This disc ties together the upper ends of two plate chambers in a rotor turning at 2,500 rpm, and plates are loaded down through it. From the rotor axis and the level of the chambers' upper ends, each chamber is 25.4 x 91.4 mm outside, centred 49.5 mm out, and pulls outward with 190 N; the plates are 85.48 ±0.5 mm wide and use the space from 38 to 61 mm. The shaft is 10 mm with a retaining clip 8.8 mm up, a spring arm for each bay is fixed from below by 2.9 mm screws at (±26, ±4.5), 6 mm down, and drips off the edge must fall inside a radius of 80.5 mm; 3,000 a year.

Drips set the radius at 79 mm. The disc is moulded in PC-ABS, 2 mm thick, with a 7 mm rim turned down for stiffness.

Each chamber enters a socket 6 mm deep. Its inner end fits with 0.05 mm a side and locates the metal; towards the mouth it opens by 2 degrees, which leaves room for epoxy. The strip outside each slot is 18 mm wide and carries the pull: as a beam, 190 × 86 / 8 = 2,040 N mm over 108 mm³ gives 19 MPa midway and about 22 towards its narrower ends, well under what PC-ABS yields at.

The slots are 86.3 mm wide, 0.32 mm over the widest plate, with a chamfered lead-in. The hub is 18.5 mm long to sit square on the shaft, and ends 0.8 mm below the clip, so the chambers alone set the height. Its bore is cut after moulding. Four bosses take the arms' screws.

CAD program (build123d, mm):

```python
"""Top disc. z runs up the rotor's axis; the chambers' upper ends are at z = 142.5 (UNDER_Z)."""

from build123d import *

UP = (Align.CENTER, Align.CENTER, Align.MIN)
SIDES = (1, -1)
ROOF_Z = 170
BOSS_D, PILOT_D = 6, 2.3  # bosses for 2.9 tapping screws
BAY_W, BAY_IN, BAY_OUT = 86.3, 38, 61
TOP_R = 79
DISC_T = 2
TOP_Z = 144.5
RIM_T = 1.5
RIM_H = 7
UNDER_Z = TOP_Z - DISC_T
CHAMBER_T = 1.2
CHAMBER_W = 89
SOCKET_H = 6
HUB_D = 15
TOP_HUB_Z = (132, 150.5)
SHAFT_D = 10
CLIP_Z = UNDER_Z - 6
CLIP_SCREWS = [(26, s * 4.5) for s in SIDES]


def drafted(plan, foot, top, angle, at):
    """A prism that narrows upward by angle, and has the plan's size at height at."""
    with BuildPart() as prism:
        with BuildSketch(Plane.XY.offset(foot)):
            add(plan)
        extrude(amount=top - foot)
        draft(prism.faces() - prism.faces().filter_by(Plane.XY), Plane.XY.offset(at), angle)
    return prism.part


def chamber_plan(grow):
    """Both chambers seen from above, their outside grown by so much."""
    with BuildSketch() as plan:
        with PolarLocations((BAY_IN + BAY_OUT) / 2, 2):
            RectangleRounded(BAY_OUT - BAY_IN + 2 * (CHAMBER_T + grow), CHAMBER_W + 2 * (CHAMBER_T + grow), 2 * CHAMBER_T + grow)
    return plan.sketch


def make_tray(r):
    """The disc's body, upside down: a plate under z = 0, with a rim and two sockets for the chambers on it."""
    with BuildPart() as tray:
        add([drafted(plan, 0, SOCKET_H, 1, 0) for plan in chamber_plan(2).faces()])
        with BuildSketch(Plane.XZ) as section:
            Polygon((0, -DISC_T), (r, -DISC_T), (r, 0), (r - 0.1, RIM_H), (r - RIM_T + 0.1, RIM_H), (r - RIM_T, 0), (0, 0), align=None)
            fillet(section.vertices().sort_by_distance((r - RIM_T, 0))[0], 0.6)
        revolve(axis=Axis.Z)
        # A socket's foot locates its chamber; above, it opens for the epoxy
        add([drafted(plan, 0, SOCKET_H, -2, 0) for plan in chamber_plan(0.05).faces()], mode=Mode.SUBTRACT)
    return tray.part


drilled = True

hub, (foot, top) = HUB_D / 2, TOP_HUB_Z
with BuildPart() as disc:
    with Locations(Pos(0, 0, UNDER_Z) * Rot(180, 0, 0)):
        add(make_tray(TOP_R))
    with BuildSketch(Plane.XY.offset(UNDER_Z)):  # ribs
        Rectangle(1.4, 2 * TOP_R - RIM_T)
    extrude(amount=-SOCKET_H, taper=1)
    with BuildSketch(Plane.XZ):
        Polygon((0, foot), (hub, foot), (hub + 0.2, TOP_Z), (hub, top), (0, top), align=None)
    revolve(axis=Axis.Z)
    fillet(disc.edges().filter_by(GeomType.CIRCLE).filter_by_position(Axis.Z, TOP_Z - 0.1, TOP_Z + 0.1).sort_by(SortBy.RADIUS)[0], 1)
    if drilled:
        Hole(SHAFT_D / 2, ROOF_Z)
    with Locations(*[(s * x, y, CLIP_Z) for x, y in CLIP_SCREWS for s in SIDES]):
        Cone(BOSS_D / 2, BOSS_D / 2 + 0.1, UNDER_Z - CLIP_Z, align=UP)
        Cone(PILOT_D / 2 + 0.05, PILOT_D / 2 - 0.05, UNDER_Z - CLIP_Z + 0.7, align=UP, mode=Mode.SUBTRACT)
    with BuildSketch(Plane.XY.offset(UNDER_Z)):  # slots with a lead-in
        with PolarLocations((BAY_IN + BAY_OUT) / 2, 2):
            RectangleRounded(BAY_OUT - BAY_IN, BAY_W, 0.5)
    extrude(amount=DISC_T, mode=Mode.SUBTRACT)
    chamfer(disc.edges(Select.LAST).group_by(Axis.Z)[-1], 0.8)

result = disc.part
```
